- Covers cables on the outer side of a lift mast, and carries a lamp, a stop button and a beacon's shelf.
- Datum: the mast's flat side, on the duct's centre line, at the point where the cables enter from below. Heights go up from there.
- The mast has M6 threads 66 mm to each side, at 40, 610 and 1,180 mm.
- Stop button at 170 mm, facing outward: a 22.5 mm panel unit that reaches 27 mm inward from its panel's outer face.
- Marker lamp at 906 mm, facing outward: two M4 screws 80 mm apart, side by side, with its cable between them.
- The beacon's shelf, 4 mm thick, sits across the top at 1,215 mm.
- Behind the button 6 mm cables must pass and bend.
- People strike the button with the palm. Pallets pass close by.
- 500 a year.

A hat section does everything with four bends: its crown is the panel for button and lamp, and its flanges screw to the mast. I fold it from 2 mm DC01, laser-cut with all its holes, so nothing is drilled later.

The crown stands 64 mm off the mast. Behind the button's 27 mm that leaves 37 mm for cables and their bends. Outside, the channel is 106 mm wide, so the lamp's screws, 80 mm apart, lie on the flat between the bends.

The flanges reach 76 mm from the centre line, which puts 10 mm of sheet outside each mast screw. Six holes of 6.6 mm give play for a welded mast.

The crown has a 22.5 mm hole for the button, a 16 mm cable hole at the lamp and two of 4.5 mm for its screws. The duct is 1,215 mm long and open below for the cables; its top end is cut square for the shelf's weld. Cut edges get a 0.3 mm chamfer, since hands reach them, but round holes are left as cut, all except the 16 mm one. A sharp edge there can chafe the lamp's cable as the truck shakes, so its edges are rounded by 0.5 mm on both faces.

CAD program (CadQuery, mm):

```python
"""Mast duct."""

import cadquery as cq

EDGE_BREAK = 0.3      # on the cut edges of plates and covers that a hand meets
STOP_HOLE = 22.5
DUCT_SPAN = (960, 2175)
DUCT_HALF = 52
DUCT_H = 64
DUCT_SCREWS = [(u, z) for u in (-66, 66) for z in (1000, 1570, 2140)]
LAMP_PITCH = 40
LAMP_WAY = (16, 0.5)      # hole for the lamp's cable: its diameter, and the rounding of its edges
MAST_LAMP_Z = 1866
MAST_STOP_Z = 1130
LAMP_HOLES = [(-LAMP_PITCH, 0), (LAMP_PITCH, 0)]
CLEARANCE = {3: 3.4, 4: 4.5, 5: 5.5, 6: 6.6, 8: 9, 10: 11, 12: 13.5, 16: 17.5}
THICKNESS = 2
INSIDE = 2                        # bend radii
OUTSIDE = INSIDE + THICKNESS


def cut_mast_duct():
    """z is out from the mast's side; y runs up from the floor under the truck, so the brief's datum is at y = 960."""
    outer = DUCT_HALF + THICKNESS / 2
    return (
        cq.Workplane("XZ", origin=(0, DUCT_SPAN[0], 0))
        .moveTo(0, DUCT_H)
        .hLineTo(outer - OUTSIDE)
        .tangentArcPoint((OUTSIDE, -OUTSIDE))
        .vLineTo(THICKNESS + INSIDE)
        .tangentArcPoint((INSIDE, -INSIDE))
        .hLineTo(DUCT_HALF + 24)
        .vLineTo(0)
        .hLineTo(outer + INSIDE)
        .tangentArcPoint((-OUTSIDE, OUTSIDE))
        .vLineTo(DUCT_H - OUTSIDE)
        .tangentArcPoint((-INSIDE, INSIDE))
        .hLineTo(0)
        .mirrorY()
        .extrude(DUCT_SPAN[0] - DUCT_SPAN[1])
        .copyWorkplane(cq.Workplane("XY", origin=(0, 0, DUCT_H)))
        .pushPoints([(0, MAST_LAMP_Z)]).hole(LAMP_WAY[0])
        .pushPoints(DUCT_SCREWS).hole(CLEARANCE[6])
        .pushPoints([(0, MAST_STOP_Z)]).hole(STOP_HOLE)
        .pushPoints([(u, MAST_LAMP_Z + v) for u, v in LAMP_HOLES]).hole(CLEARANCE[4])
    )


blank = cut_mast_duct()

# The rims of both skins, without the short edges across the sheet's thickness
duct = (
    blank.edges("<Y or >Y or <X or >X")
    .filter(lambda edge: edge.Length() > THICKNESS + 0.5)
    .chamfer(EDGE_BREAK)
)

# A sharp edge would chafe the lamp's cable
result = (
    duct.edges("%CIRCLE")
    .filter(lambda edge: abs(edge.radius() - LAMP_WAY[0] / 2) < 0.01)
    .fillet(LAMP_WAY[1])
)
```
